- The foot of a suction pool cleaner: it stands on the floor, lets water into the body's mouth and carries a soft disc that turns freely round it.
- Datum: the floor and the foot's vertical axis.
- Body: a round plate, 117 mm in diameter and 3.5 mm thick, underside 28.5 mm up, with one flat 56.5 mm from the axis, 90° clockwise from the front as seen from above. The pad must not turn on it and comes off by hand.
- Disc: 105 mm hole in a hub 5.5 mm high, underside about 12 mm up. It must rock a little.
- A steel hoop of 9 mm rod, 48.5 mm in mean radius with a 44° gap at the front, lies against the plate's underside and has to be held.
- In air, disc and hoop hang from it: 530 g.
- Flow 76 to 100 L/min with leaves and 4 mm grit; the narrowest place downstream is 400 mm².
- Chlorine, abrasive floors. 50,000 a year.

Snapping over a rigid plate and rubbing on pool floors both ask for a soft, tough plastic, so the pad is one TPU moulding shaped like a spool.

At the top a groove takes the plate. Six lips, each 15° wide, reach 2 mm over its edge and leave gaps so that a hand can peel them off. A key bears on the plate's flat. Below the plate, a bed grips the hoop with 0.2 mm of squeeze.

The disc runs in a waist 104 mm in diameter and 6.5 mm high. That leaves 0.5 mm round its hole and 1 mm of height for rocking. The sole below is 116 mm across, so the disc must be stretched to go on.

Eight slots, 10 mm high, cut the sole. Together they open about 1,940 mm², nearly five times the narrowest place downstream, so leaves are less likely to lodge here. At the front, in the hoop's gap, a 28 × 4.5 mm window lets in some water above the disc. Three ribs support the rim.

The part in CadQuery (millimetres):

```python
"""Foot pad. A soft spool: its rim snaps over the body's plate, its neck holds the foot weight, the disc runs in its waist, and its slotted sole is the mouth."""

import math
import cadquery as cq

plate_r, plate_z, plate_t = 58.5, 28.5, 3.5  # round foot plate that the foot pad grips
plate_flat = 56.5  # clocks the foot pad
weight_d = 9
weight_r = 48.5
pad_r, pad_top, pad_edge_z = 69, 35, 26
pad_lips, pad_lip_r, pad_lip_angle = 6, 56.5, 15  # snap over the foot plate
waist_r, waist_z, waist_h, sole_r, mouth_r = 52, 12, 6.5, 58, 48
slots, slot_w, rear_slot_w, slot_h = 8, 26, 34, 10  # 1940 mm2 for water, twigs and pebbles
relief_w, relief_h, relief_z = 28, 4.5, 22.8  # window under the front of the rim
pad_rib_t, pad_rib_r = 4, 62  # ribs under the rim
hub_r = 57


def pad_relief():
    depth = hub_r + 1 - (mouth_r - 6)
    flare = depth * math.tan(math.radians(1))
    inner = cq.Sketch().rect(relief_h, relief_w).vertices().fillet(1.5)
    outer = cq.Sketch().rect(relief_h + 2 * flare, relief_w + 2 * flare).vertices().fillet(1.5 + flare)
    return (
        cq.Workplane("ZY", origin=(-mouth_r + 6, 0, relief_z))
        .placeSketch(inner, outer.moved(cq.Location(cq.Vector(0, 0, depth))))
        .loft()
    )


groove_r, groove_top, neck_z = plate_r + 0.2, plate_z + plate_t + 0.2, waist_z + waist_h
bed_r, bed_z = weight_r + weight_d / 2 - 0.2, plate_z - weight_d - 0.1
points = [
    (mouth_r + 0.5, 0), (sole_r - 4.5, 0), (sole_r - 3.8, slot_h - 4), (sole_r, slot_h + 0.5), (sole_r + 0.1, waist_z - 0.3), (waist_r, waist_z), (waist_r, neck_z), (hub_r, neck_z + 0.3),
    (hub_r, pad_edge_z - 0.6), (pad_r, pad_edge_z), (pad_r - 0.05, pad_edge_z + 2.7), (groove_r + 2.5, pad_top), (groove_r + 0.1, pad_top),
    (groove_r, plate_z), (bed_r + 0.6, plate_z), (bed_r, plate_z - 2.5), (bed_r - 0.1, bed_z + 2.6), (bed_r - 2.6, bed_z), (mouth_r, bed_z),
    (mouth_r - 0.2, slot_h + 0.5),
]
profile = (
    cq.Sketch()
    .polygon(points + points[:1])
    .vertices(cq.selectors.BoxSelector((groove_r + 2, pad_edge_z + 2, -1), (pad_r + 1, pad_top + 1, 1)))
    .fillet(3)
)
pad = cq.Workplane("XZ").placeSketch(profile).revolve(360, (0, 0, 0), (0, 1, 0))

lip = (
    cq.Workplane("XZ")
    .polyline([(pad_lip_r, groove_top), (groove_r + 1, groove_top), (groove_r + 1, pad_top), (pad_lip_r + 1.2, pad_top), (pad_lip_r, pad_top - 1.5)])
    .close()
    .revolve(pad_lip_angle, (0, 0, 0), (0, 1, 0))
)
for k in range(pad_lips):
    pad = pad.union(lip.rotate((0, 0, 0), (0, 0, 1), 360 * k / pad_lips - pad_lip_angle / 2))

# key on the plate's flat
pad = pad.union(
    cq.Workplane("XY", origin=(0, plate_flat + 0.2, plate_z)).box(30, 2.5, plate_t, centered=(True, False, False))
)

# ribs under the rim, and the relief window between them
rib = (
    cq.Workplane("XZ")
    .polyline([(hub_r - 1, neck_z + 0.6), (hub_r + 1.5, neck_z + 0.6), (pad_rib_r, pad_edge_z + 0.5), (hub_r - 1, pad_edge_z + 0.5)])
    .close()
    .extrude(pad_rib_t / 2, both=True)
)
for turn in (0, 90, 270):
    pad = pad.union(rib.rotate((0, 0, 0), (0, 0, 1), turn))
pad = pad.cut(pad_relief())

for k in range(slots):
    half_w = (slot_w if k else rear_slot_w) / 2
    half_top = half_w - slot_h / math.tan(math.radians(75))
    slot = (
        cq.Workplane("YZ")
        .polyline([(-half_w, 0), (half_w, 0), (half_top, slot_h), (-half_top, slot_h)])
        .close()
        .extrude(pad_r)
    )
    pad = pad.cut(slot.rotate((0, 0, 0), (0, 0, 1), 360 * k / slots))

result = pad
```
